At the end of a quadcopter's arm, a round pod holds a crown gear on an upright rotor shaft. This part closes the pod and carries the shaft's upper bearing. Origin: rotor axis, at the height of the motor's axis; the arm runs toward -x. Sizes in mm.

- Pod: 18 across at its rim, z = 2.7; 15.9 inside; underside at z = -4.5, 17.75 across.
- Arm: 10 wide, joins between 146° and 214°.
- Bush 3 x 2, from z = 4.1 to 6.1. The rotor's lift, 0.45 N, pushes it up.
- The 1.5 shaft passes through; the propeller's hub turns above z = 7.6.
- Motor can: 7 across, along x, front face at x = -10.3. The gear mesh lifts it with 0.3 N, and it must stay down.
- It must come off for service without a tool that cuts or melts.
- Dust and grass, 0 to 40 °C. Yearly need: 800,000.

Lift tries to push the bearing out through the top, so the bush goes in from below and stops under a neck whose hole is only 2.4 mm wide. Its seat is six-sided, 2.93 across flats, and grips without splitting the boss.

Three clips replace screws. They stand at 0° and ±136°, which spreads them round the rim and leaves the arm's side free. Each hooks 0.45 mm under the pod on a 15° ramp that draws the cap down. Passing the wider rim bends a clip by about 0.58 mm. With 1.3 mm of thickness and 7.2 mm of length the strain is 1.5 x 1.3 x 0.58 / 7.2² = 2 %, which ABS stands for occasional use.

Lips inside the pod's wall centre the cap. A short roof reaches over the arm, and its rib lies on the can close to the pinion. Injection moulding forms the barbs through openings in the dome, so the tool needs no slides.

The part in FreeCAD (millimetres):

```python
"""Pod cap."""

import math

import FreeCAD as App
import Part
from FreeCAD import Vector

WALL, SHELL = 1.0, 1.1  # thickness of the dome's outer ribs; the cap's wall
DRAFT = 0.6
SIDE_DRAFT = 1.0
LEAD = 0.3  # lead-in chamfer
SIDES = (1, -1)
ARM_L = 66  # hinge to rotor
ARM_W = 10
ARM_TOP = 5.5
ARM_SEAM = 2.7
ARM_FLAT = 5.6
VENT_X = 38
VENT_PITCH = 4.7
VENT_Y = 2.1
WINDOW_X = (50, 53.5)
POD_D, POD_UNDER, POD_TOP_D, POD_RING, POD_NECK = 18, -4.5, 13.2, (9.6, 6.3), (5.2, 7.2)
CLIP_ANGLES, CLIP_W, CLIP_T, CLIP_ROUND, CLIP_BAND, CLIP_END = (0, 136, -136), 3.3, 1.2, 0.9, -2.6, -6
CLIP_BARB, CLIP_BARB_W, CLIP_RAMP, CLIP_NECK = 0.45, 1.1, 15, 1.3
LIP_R, LIP_H = POD_D / 2 - SHELL, 1
POD_RIB_ANGLE, POD_RIB_H = 55, 0.5
MOTOR_D = 7
MOTOR_X = ARM_L - 10.3
SADDLE_XS, SADDLE_T = (VENT_X + VENT_PITCH / 2, VENT_X + 1.5 * VENT_PITCH, MOTOR_X - 1.2), 1.15
GEAR_HUB_Z = (-3.15, 3.9)
SHAFT_D = 1.5
BUSH_PRESS = 0.07
BUSH_D = 3
BUSH_L = 2
WASHER_T = 0.2
HIGH_BUSH_Z = GEAR_HUB_Z[1] + WASHER_T
ORIGIN, Z_AXIS = Vector(0, 0, 0), Vector(0, 0, 1)


def shape(points):
    """A polygonal face."""
    return Part.Face(Part.makePolygon([*points, points[0]]))


def whole(half):
    """The corners of a symmetric outline, from those on its +x side."""
    return [*half, *[(-x, y) for x, y in reversed(half)]]


def outline(x0, x1, half, z, r=0):
    """A rectangle at height z, from -half to half in y, with its corners at x1 rounded."""
    if not r:
        return Part.makePolygon([Vector(x0, -half, z), Vector(x1, -half, z), Vector(x1, half, z), Vector(x0, half, z), Vector(x0, -half, z)])
    return Part.Wire([
        Part.makeLine(Vector(x0, -half, z), Vector(x1 - r, -half, z)),
        Part.makeCircle(r, Vector(x1 - r, r - half, z), Z_AXIS, 270, 360),
        Part.makeLine(Vector(x1, r - half, z), Vector(x1, half - r, z)),
        Part.makeCircle(r, Vector(x1 - r, half - r, z), Z_AXIS, 0, 90),
        Part.makeLine(Vector(x1 - r, half, z), Vector(x0, half, z)),
        Part.makeLine(Vector(x0, half, z), Vector(x0, -half, z)),
    ])


def pad(x0, x1, half, z0, z1, r=0):
    """The outline extruded from z0 to z1; it narrows on the way by the draft angle."""
    inset = abs(z1 - z0) * math.tan(math.radians(DRAFT))
    far = outline(x0 + inset, x1 - inset, half - inset, z1, r - inset if r else 0)
    return Part.makeLoft([outline(x0, x1, half, z0, r), far], True, True)


def along_x(section, x0, x1):
    """A section in (y, z), extruded from x0 to x1."""
    return shape([Vector(x0, y, z) for y, z in section]).extrude(Vector(x1 - x0, 0, 0))


def along_y(section, y0, y1):
    """A section in (x, z), extruded from y0 to y1."""
    return shape([Vector(x, y0, z) for x, z in section]).extrude(Vector(0, y1 - y0, 0))


def turned(profile, start=0, arc=360):
    """A profile in (radius, z), revolved about z."""
    face = shape([Vector(r, 0, z) for r, z in profile])
    face.rotate(ORIGIN, Z_AXIS, start)
    return face.revolve(ORIGIN, Z_AXIS, arc)


def pin(d, z0, z1, angle=DRAFT):
    """A round boss or core pin, d across at z0."""
    r0, r1 = d / 2, d / 2 - abs(z1 - z0) * math.tan(math.radians(angle))
    return turned([(0, z0), (r0, z0), (r1, z1), (0, z1)])


def arm_roof(x0, x1, inset=0.0):
    """The chamfered roof of the arm, or the room under it."""
    half, flat = ARM_W / 2 - inset * 1.25, ARM_FLAT / 2 - inset * 0.5
    return along_x(whole([(half, ARM_SEAM), (flat, ARM_TOP - inset)]), x0, x1)


def motor_keeper(x, width):
    """A rib under the roof, which lies on the can."""
    x0, y, top = x - SADDLE_T / 2, width / 2, ARM_TOP - SHELL / 2
    foot = math.sqrt((MOTOR_D / 2) ** 2 - y ** 2)
    can = Part.Arc(Vector(x0, -y, foot), Vector(x0, 0, MOTOR_D / 2), Vector(x0, y, foot)).toShape()
    sides = Part.makePolygon([Vector(x0, y, foot), Vector(x0, y, top), Vector(x0, -y, top), Vector(x0, -y, foot)])
    return Part.Face(Part.Wire([can, *sides.Edges])).extrude(Vector(SADDLE_T, 0, 0))


def bush_seat(z0, z1):
    """A six-sided hole: the bush crushes the middle of each flat."""
    r = (BUSH_D - BUSH_PRESS) / 2 / math.cos(math.radians(30))
    corners = [Vector(r * math.cos(math.radians(a)), r * math.sin(math.radians(a)), z0) for a in range(0, 360, 60)]
    seat = shape(corners).extrude(Vector(0, 0, z1 - z0))
    return seat.fuse(pin(BUSH_D + 0.4, z0, z0 + LEAD, angle=45))


CLIP_R = POD_D / 2 + 0.03
POD_FOOT_R = POD_D / 2 - (ARM_SEAM - POD_UNDER) * math.tan(math.radians(SIDE_DRAFT))


def clip_window():
    """The opening over a clip's barb, through which the mould forms it. The barb's ramp draws the cap down."""
    window = pad(CLIP_R - 1.1, CLIP_R + 0.15, CLIP_BARB_W / 2 + 0.1, ARM_TOP, CLIP_END)
    above = Part.makeBox(20, 20, 20, Vector(-10, -10, 0))
    ramp = App.Placement(Vector(POD_FOOT_R, 0, POD_UNDER - 0.01), App.Rotation(Vector(0, 1, 0), -CLIP_RAMP))
    return window.common(above.transformed(ramp.toMatrix()))


def clip_pad(thick, z0, z1, grow=0.0):
    """A clip is flat against the pod, and round outside."""
    return pad(CLIP_R, CLIP_R + thick, CLIP_W / 2 + grow, z0, z1, CLIP_ROUND)


def cap_dome(inset=0.0):
    dome = turned([(0, ARM_SEAM), (POD_D / 2 - inset * 1.3, ARM_SEAM), (POD_TOP_D / 2 - inset * 0.45, ARM_TOP - inset), (0, ARM_TOP - inset)])
    return dome.fuse(arm_roof(WINDOW_X[1] - ARM_L, -5, inset)).removeSplitter()


cap = cap_dome()
cap = cap.fuse([pin(POD_RING[0], ARM_TOP, POD_RING[1], angle=30), pin(POD_NECK[0], ARM_TOP, POD_NECK[1], angle=10)])
rib = along_y([(POD_RING[0] / 2 - 1, ARM_SEAM), (POD_D / 2 - 0.1, ARM_SEAM), (POD_D / 2 - 0.1, ARM_SEAM + POD_RIB_H + 0.2), (POD_TOP_D / 2, ARM_TOP + POD_RIB_H), (POD_RING[0] / 2 - 1, ARM_TOP + POD_RIB_H)], -WALL / 2, WALL / 2)
cap = cap.fuse([rib.rotated(ORIGIN, Z_AXIS, s * POD_RIB_ANGLE) for s in SIDES]).removeSplitter()
cap = cap.cut(cap_dome(SHELL))
keeper = motor_keeper(SADDLE_XS[2] - ARM_L, 2 * VENT_Y)  # holds the pinion in mesh
cap = cap.fuse([keeper, pin(BUSH_D + 2.5, ARM_TOP, HIGH_BUSH_Z + 0.1)]).removeSplitter()
cap = cap.cut(bush_seat(HIGH_BUSH_Z + 0.1, HIGH_BUSH_Z + BUSH_L))
cap = cap.cut(pin(SHAFT_D + 0.9, HIGH_BUSH_Z, POD_NECK[1], angle=0))
cap = cap.cut(pin(1.4, ARM_TOP, ARM_TOP - 0.2, angle=30).translated(Vector(-POD_TOP_D / 2 - 0.2, 0, 0)))

# lips that centre the cap in the pod
lip = [(LIP_R - 0.3, ARM_SEAM - LIP_H), (LIP_R, ARM_SEAM - LIP_H + 0.4), (LIP_R, ARM_SEAM + 0.6), (LIP_R - SHELL, ARM_SEAM + 1.3), (LIP_R - SHELL, ARM_SEAM - LIP_H)]
for start in (CLIP_ANGLES[0] + 18, CLIP_ANGLES[2] + 18):
    cap = cap.fuse(turned(lip, start, CLIP_ANGLES[1] - 36))
cap = cap.removeSplitter()

clip = clip_pad(CLIP_T + 0.1, CLIP_BAND, ARM_SEAM + CLIP_NECK)
band = clip_pad(CLIP_T + 0.45, CLIP_END, CLIP_BAND, 0.15)
neck = Part.makeBox(CLIP_NECK + 0.2, CLIP_W - 0.3, CLIP_NECK, Vector(CLIP_R - CLIP_NECK, -CLIP_W / 2 + 0.15, ARM_SEAM))
hook = POD_FOOT_R - CLIP_BARB
barb = along_y([(CLIP_R + 0.3, POD_UNDER + 0.2), (hook, POD_UNDER + 0.2), (hook, POD_UNDER - 0.5), (CLIP_R + 0.3, CLIP_END + 0.1)], -CLIP_BARB_W / 2 + 0.02, CLIP_BARB_W / 2 - 0.02)
clip = clip.fuse([band, neck, barb]).removeSplitter()
window = clip_window()
cap = cap.fuse([clip.rotated(ORIGIN, Z_AXIS, a) for a in CLIP_ANGLES]).removeSplitter()
for a in CLIP_ANGLES:
    cap = cap.cut(window.rotated(ORIGIN, Z_AXIS, a))

result = cap.removeSplitter()
Part.show(result)
```
